Batteries go into a drone's nose through an opening in its back, and this piece closes it. Axes: x forward, z up from the ground, y from the middle.

- Seen from the side, the opening's corners (x, z) are (403, 181), (424, 300), (122, 300) and (148, 218), rounded to 14 mm. It runs over the back from side to side.
- The outside continues the fuselage's surface, which is supplied. The back is 269 high at x 140 and 221 at x 390.
- A flange inside the opening lies 2.4 mm below the outer surface. It carries a foam strip 2 mm thick, to be squeezed by a third.
- Two M3 thumb screws hold the rear at x 147, y ±41, square to the surface. A separate hook, bonded on underneath, holds the front.
- It is painted to match the fuselage and comes off at every flight.
- 100 a year.

The hatch is a patch of the fuselage's own surface, so I form it the same way: ABS sheet drawn into a hollow tool, which gives the outside its true shape. A router then trims it.

The seal sets the wall. A 2 mm strip squeezed by a third is 1.3 mm high, and the flange lies 2.4 mm down, so 1.1 mm is left for the hatch. I start from 1.5 mm sheet, which thins to that in the draw.

The edge stays 0.8 mm inside the opening all round. That leaves room for trimming and paint, and the hatch still drops in by hand.

I add no ribs, but the curve over the back does not hold the long sides in. On their own they hang free, 60 mm and more beyond the screws. Even soft closed-cell foam, 6 mm wide and squeezed by a third, pushes back with about 0.08 N per mm of edge. On a 1 mm wide strip of this sheet, 60 mm long, that gives 0.08 x 60³ / (3 x 2200 x 1.1³ / 12) = 24 mm of bending, where the whole squeeze is 0.7 mm. Left so, the sides would stand up to 0.7 mm proud and the foam there would hardly be squeezed. So each long side has a hook rail, about 220 mm long, printed in nylon and bonded on inside. The flange is 1.2 mm thick and reaches 8 mm into the opening; the rail passes over its rim and 5 mm down behind it. As drawn, it clears the flange's back by 0.03 mm, so the foam along the sides keeps its third of squeeze. Printed nylon and drawn sheet do not come out that true by themselves. So the rails are bonded in a jig that holds the sheet to its outer shape and each rail by its face, and the adhesive takes up the difference. For that, the printed foot must end 0.2 mm short of the sheet; the model runs it into the sheet to make one solid. Any play that remains comes off the squeeze: 0.2 mm would leave 0.5 of the 0.7 mm, a quarter of the strip's height. The rail's face is upright and its tip leans in by 0.7 mm, so that it drops in with the hatch. The model below shows both rails bonded on; the forming tool and the router need only the sheet. The only holes are two of 3.4 mm for the thumb screws, drilled square to the surface so that the heads sit flat. Hook and rails are bonded on afterwards, which keeps the forming tool free of undercuts.

The part in CadQuery (millimetres):

```python
"""Front hatch."""

import math
import cadquery as cq

DRAFT = 1.5  # at the parting of every formed half
CLEAR_M3 = 3.4
BODY = [(-838, 25, 190, 240), (-720, 29, 180, 246), (-600, 37, 162, 251), (-480, 48, 138, 256), (-350, 63, 109, 261),
        (-220, 80, 85, 268), (-100, 91, 72, 273), (20, 95, 69, 274), (140, 94, 72, 269), (250, 90, 77, 257),
        (330, 82, 82, 241), (390, 68, 90, 221), (432, 51, 102, 200), (458, 30, 121, 179), (469, 12, 139, 163)]
JOINT_X = -458
CAP_X = BODY[-1][0]
NOSE_X = 471
BODY_FULLNESS = (2.3, 2.7)  # back, belly: 2 is an ellipse
FRONT_HATCH = [(403, 181), (424, 300), (122, 300), (148, 218)]
HATCH_R, HATCH_GAP, HATCH_WALL = 14, 0.8, 1.1  # wall: of the two top hatches, which are drawn less deep than the fuselage
FRONT_CATCH = (147, 41)  # x, y of the two knurled screws
FLANGE_BACK, FLANGE_REACH = 3.62, 8  # the opening's flange: its back under the outer face, and how far it reaches into the opening
RAIL_XS, RAIL_DROP, RAIL_WALL, RAIL_FOOT = (165, 385), 5, 1.7, (1, 9)  # hook rails: from x to x, reach behind the flange, thickness, foot on the skin above the flange's rim
RAIL_PLAY, RAIL_LEAD_IN = 0.03, 0.7
BOTH = (1, -1)


def smooth(table, at):
    """The row of a table at any first value, on curves that pass through its rows and never overshoot them."""
    rates = [[(v - u) / (b[0] - a[0]) for u, v in zip(a[1:], b[1:])] for a, b in zip(table, table[1:])]
    slopes = [rates[0], *([2 * p * q / (p + q) if p * q > 0 else 0 for p, q in zip(a, b)] for a, b in zip(rates, rates[1:])), rates[-1]]
    k = min(max(sum(row[0] <= at for row in table) - 1, 0), len(table) - 2)
    h = table[k + 1][0] - table[k][0]
    t = (at - table[k][0]) / h
    return [(1 + 2 * t) * (1 - t) ** 2 * a + t * (1 - t) ** 2 * h * p + t * t * (3 - 2 * t) * b + t * t * (t - 1) * h * q
            for a, b, p, q in zip(table[k][1:], table[k + 1][1:], slopes[k], slopes[k + 1])]


def steps(start, end, count):
    return [start + (end - start) * k / (count - 1) for k in range(count)]


def spaced(points, count):
    """So many points at even steps along a finely divided line."""
    run = [0]
    for a, b in zip(points, points[1:]):
        run.append(run[-1] + math.dist(a, b))
    spots = [(min(sum(r <= s for r in run), len(run) - 1), s) for s in steps(0, run[-1], count)]
    return [tuple(u + (v - u) * (s - run[i - 1]) / (run[i] - run[i - 1]) for u, v in zip(points[i - 1], points[i])) for i, s in spots]


def arch(half, rise, fullness):
    """A quarter of a section, from the parting (half, 0) to the crown (0, rise), leaning in by the draft."""
    lean = math.tan(math.radians(DRAFT)) * rise
    circle = [(math.cos(t) ** (2 / fullness), math.sin(t) ** (2 / fullness)) for t in steps(0, math.pi / 2, 121)[:-1]] + [(0, 1)]
    return [((half - lean * up) * out, rise * up) for out, up in circle]


def curve(points, ways):
    points = [cq.Vector(*p) for p in points]
    step = (points[1] - points[0]).Length
    return cq.Edge.makeSpline(points, tangents=[cq.Vector(*w) * step for w in ways], parameters=list(range(len(points))), scale=False)


def body_row(x, inset=0.0):
    """Half width, belly and back at x, so far under the outer face."""
    table = [(-math.sqrt(NOSE_X - r[0]), *r[1:]) for r in BODY]
    behind, here, ahead = (smooth(table, -math.sqrt(NOSE_X - x - d)) for d in (-0.5, 0, 0.5))
    return [v + sign * inset * math.hypot(1, b - a) for v, a, b, sign in zip(here, behind, ahead, (-1, 1, -1))]


def body_line(half, belly, back):
    """The left half of a section as fine (y, z) points, from the back down to the belly."""
    mid, high = (belly + back) / 2, (back - belly) / 2
    return [(y, mid + z) for z, y in arch(high, half, BODY_FULLNESS[0])] + [(y, mid - z) for z, y in arch(high, half, BODY_FULLNESS[1])[-2::-1]]


def body_top(x, y=0):
    """Height of the back."""
    return smooth(body_line(*body_row(x))[:110], y)[0]


def body_width(x, z, inset=0.0):
    return smooth([(h, y) for y, h in body_line(*body_row(x, inset))[::-1]], z)[0]


def on_back(x, y):
    """A plane on the back's skin, its z square to it."""
    normal = (body_top(x - 1, y) - body_top(x + 1, y), body_top(x, y - 1) - body_top(x, y + 1), 2)
    return cq.Plane(origin=(x, y, body_top(x, y)), normal=normal)


def hull(inset=0.0):
    """The fuselage as a solid, so far under its outer face."""
    x0, x1 = JOINT_X, CAP_X
    if inset > 0:
        x0, x1 = x0 - 1, x1 - inset
    outline = [(x, 2 * body_row(x)[0]) for x in steps(x0, x1, 400)]
    lean, wires = math.tan(math.radians(DRAFT)), []
    for x, _ in spaced(outline, max(4, round((x1 - x0) / 22))):
        points = spaced(body_line(*body_row(x, inset)), 21)
        wires.append(cq.Wire.assembleEdges([curve([(x, s * y, z) for y, z in points], [(0, s, -lean), (0, -s, -lean)]) for s in BOTH]))
    return cq.Solid.makeLoft(wires)


def hatch_skin():
    return (
        cq.Workplane("XZ", origin=(0, 120, 0))
        .polyline(FRONT_HATCH).close()
        .offset2D(-HATCH_GAP)
        .extrude(240)
        .edges("|Y").fillet(HATCH_R - HATCH_GAP)
        .intersect(cq.Workplane(obj=hull()))
        .cut(cq.Workplane(obj=hull(HATCH_WALL)))
    )


def hook_rail(side):
    """Holds a long side in against the seal: from the skin over the flange's rim, and straight down behind it."""
    (x0, z0), (x1, z1) = FRONT_HATCH[0], FRONT_HATCH[3]
    slope, wires = (z1 - z0) / (x1 - x0), []
    for x in steps(*RAIL_XS, 8):
        rim = z0 + slope * (x - x0) + FLANGE_REACH * math.hypot(1, slope)
        face = body_width(x, rim, FLANGE_BACK + RAIL_PLAY)
        low, high, tip = rim + RAIL_FOOT[0], rim + RAIL_FOOT[1], rim - RAIL_DROP
        section = [(body_width(x, high, HATCH_WALL / 2), high), (body_width(x, low, HATCH_WALL / 2), low), (face, low), (face, rim - 1),
                   (face - RAIL_LEAD_IN, tip), (face - RAIL_WALL, tip)]
        wires.append(cq.Wire.makePolygon([cq.Vector(x, side * y, z) for y, z in section], close=True))
    return cq.Workplane(obj=cq.Solid.makeLoft(wires))


hatch = hatch_skin()
for side in BOTH:  # printed, and bonded to the formed sheet
    hatch = hatch.union(hook_rail(side))

catch = cq.Workplane(on_back(*FRONT_CATCH)).workplane(offset=-5).circle(CLEAR_M3 / 2).extrude(10)
hatch = hatch.cut(catch).cut(catch.mirror("XZ"))

result = hatch
```
